Behind the left rear corner of a rover's body, four lamp modules need a holder: reversing, tail and two indicators, whose colours mustn't mix. The corner is a steel frame, 1.5 mm thick, with two facets that meet at 26 degrees along a 135 mm edge. The lower facet has a 128 mm bottom edge and sides of 293 and 253 mm, and holds three lenses that divide those sides equally. The upper one is a triangle with other sides of 98 and 144 mm, and holds one lens. Each window's edges lie 12 mm inside its lens's share of the facet, and the lenses sit 0.6 mm outside the frame. The modules are 24 mm across and 6 mm high, each with an 8 mm lead at its back. The body stands in summer sun and winter frost. Build 50 a year.

Two slanted facets and four different pockets in one piece would need a costly mould, and 50 a year don't carry one. Nylon powder printing makes the shape directly, without supports, and black PA12 lets no colour through its walls.

Each pocket has the outline of its window and is 12 mm deep over a 3.5 mm floor. The module's top then lies about 9 mm behind the lens, so the light can spread. Where two lenses meet, 24 mm of solid nylon stands between their pockets, narrowing to about 17 mm behind the fold.

A 9 mm hole in each floor passes the lead. In the triangle it lies at the point furthest from all three walls, where the round module fits best.

The outer rim stays 7 mm inside the frame's edge, which leaves 5 mm of wall round the pockets, but 4 mm along the bottom, where the frame ends 1 mm inside the lens's share. The housing follows the frame 1.2 mm behind it, and 0.9 mm at the fold. This space is for foam tape, which lets nylon grow more than steel in the sun.

The tape runs along the lower facet's two long sides, and across the two bars between the reversing, tail and indicator windows, from one side's tape to the other's. Without the two cross pieces, a 1.2 mm slit would join each pocket to the next, and the colours would mix. They go on before the housing is fitted. The slit at the fold may stay open, as the indicators on both sides of it are amber.

The model, in FreeCAD:

```python
"""Tail lamp housing left."""

import math
import FreeCAD as App
import Part
from FreeCAD import Vector

SKIN = 1.5  # steel of the outer body
SPLIT = 0.5  # the frame's lower edge lies twice this above DECK_Z
DECK_Z = 522
BELT_X, BELT_REAR = 408, 546
WALL_LEAN = math.tan(math.radians(6.2))
KNEE_Z = 746  # where the wall turns into the shoulder
ROOF_X, ROOF_Z, ROOF_REAR = 285, 851, 524
STEP_RISE = 26
BROW_Z, REAR_BROW_X, REAR_BROW_Y = 811, 281, 597
TAIL_Y = 632.5
TAIL_X = 313
FRAME_BAR = 12
X, Y = Vector(1, 0, 0), Vector(0, 1, 0)


def on_wall(y, z):
    """The point of the left wall at y and z."""
    return Vector(BELT_X - WALL_LEAN * (z - DECK_Z), y, z)


def on_roof_edge(y, rise):
    return Vector(ROOF_X - WALL_LEAN * rise, y, ROOF_Z + rise)


def at_height(a, b, z):
    return a + (b - a) * ((z - a.z) / (b.z - a.z))


def in_plane(a, b, c, point):
    """The point moved along y into the plane through a, b and c."""
    normal = (b - a).cross(c - a)
    return point + Y * (normal.dot(a - point) / normal.y)


rear_brow = Vector(REAR_BROW_X, REAR_BROW_Y, BROW_Z)
tail_belt = Vector(TAIL_X, TAIL_Y, DECK_Z)
rear_belt = on_wall(BELT_REAR, DECK_Z)
rear_peak = on_roof_edge(ROOF_REAR, STEP_RISE)
rear_knee = in_plane(tail_belt, rear_belt, rear_brow, on_wall(0, KNEE_Z + STEP_RISE))


def edges_of(points):
    return list(zip(points, [*points[1:], points[0]]))


def normal_of(points):
    return sum((a.cross(b) for a, b in edges_of(points)), Vector()).normalize()


def facing(points, way):
    """The outline, in the order that makes it face the given way."""
    return list(points) if normal_of(points).dot(way) > 0 else list(reversed(points))


def inset(points, by):
    """A flat outline with its edges moved inward, all by one amount or each by its own."""
    normal = normal_of(points)
    amounts = by if isinstance(by, list) else [by] * len(points)
    inward = [normal.cross(b - a).normalize() for a, b in edges_of(points)]
    moved = []
    for k, point in enumerate(points):
        u, v, p, q = inward[k - 1], inward[k], amounts[k - 1], amounts[k]
        c = u.dot(v)
        moved.append(point + (u * (p - c * q) + v * (q - c * p)) * (1 / (1 - c * c)))
    return moved


def face_of(points):
    return Part.Face(Part.makePolygon([*points, points[0]]))


def corner_facets():
    """The upright facet of a corner and the triangle above it, both facing out."""
    low = DECK_Z + 2 * SPLIT
    upright = [at_height(tail_belt, rear_brow, low), at_height(rear_belt, rear_knee, low), rear_knee, rear_brow]
    return facing(upright, X), facing([rear_brow, rear_knee, rear_peak], X)


def corner_panes():
    """The outlines of a corner's lenses, from the bottom up: three lamps, then the triangle."""
    count = 3
    rungs = [
        (tail_belt + (rear_brow - tail_belt) * (k / count), rear_belt + (rear_knee - rear_belt) * (k / count))
        for k in range(count + 1)
    ]
    return [*[facing([*a, *reversed(b)], X) for a, b in zip(rungs, rungs[1:])], corner_facets()[1]]


POCKET, POCKET_WALL, POCKET_RIM, LEAD_HOLE = 12, 3.5, 7, 9  # lamp housings
MOUNT = (180, FRAME_BAR - POCKET_RIM, 1.2)  # foam tape that holds a housing and lets it grow in the heat; also laid across the bars between two colours


def pocket_centre(pane):
    """The point on the floor of the pocket behind a lens, amid its four corners, or in a triangle at the point furthest from the walls."""
    if len(pane) == 3:
        sides = [(b - a).Length for a, b in edges_of(pane)]
        centre = sum((pane[k - 1] * side for k, side in enumerate(sides)), Vector()) * (1 / sum(sides))
    else:
        centre = sum(pane, Vector()) * (1 / len(pane))
    return centre - normal_of(pane) * (SKIN + MOUNT[2] + POCKET)


def lamp_housing():
    """A printed box behind the corner frame, with a pocket for each lens"""
    blocks = []
    for facet in corner_facets():
        inward = -normal_of(facet)
        rim = inset(facet, [0 if {a.z, b.z} == {rear_brow.z, rear_knee.z} else POCKET_RIM for a, b in edges_of(facet)])
        blocks.append(face_of([p + inward * (SKIN + MOUNT[2]) for p in rim]).extrude(inward * (POCKET + POCKET_WALL)))
    housing = blocks[0].fuse(blocks[1]).removeSplitter()
    for pane in corner_panes():
        inward = -normal_of(pane)
        housing = housing.cut(face_of(inset(pane, FRAME_BAR)).extrude(inward * (SKIN + MOUNT[2] + POCKET)))
        housing = housing.cut(Part.makeCylinder(LEAD_HOLE / 2, POCKET, pocket_centre(pane), inward))
    return housing.removeSplitter()


result = lamp_housing()
Part.show(result)
```
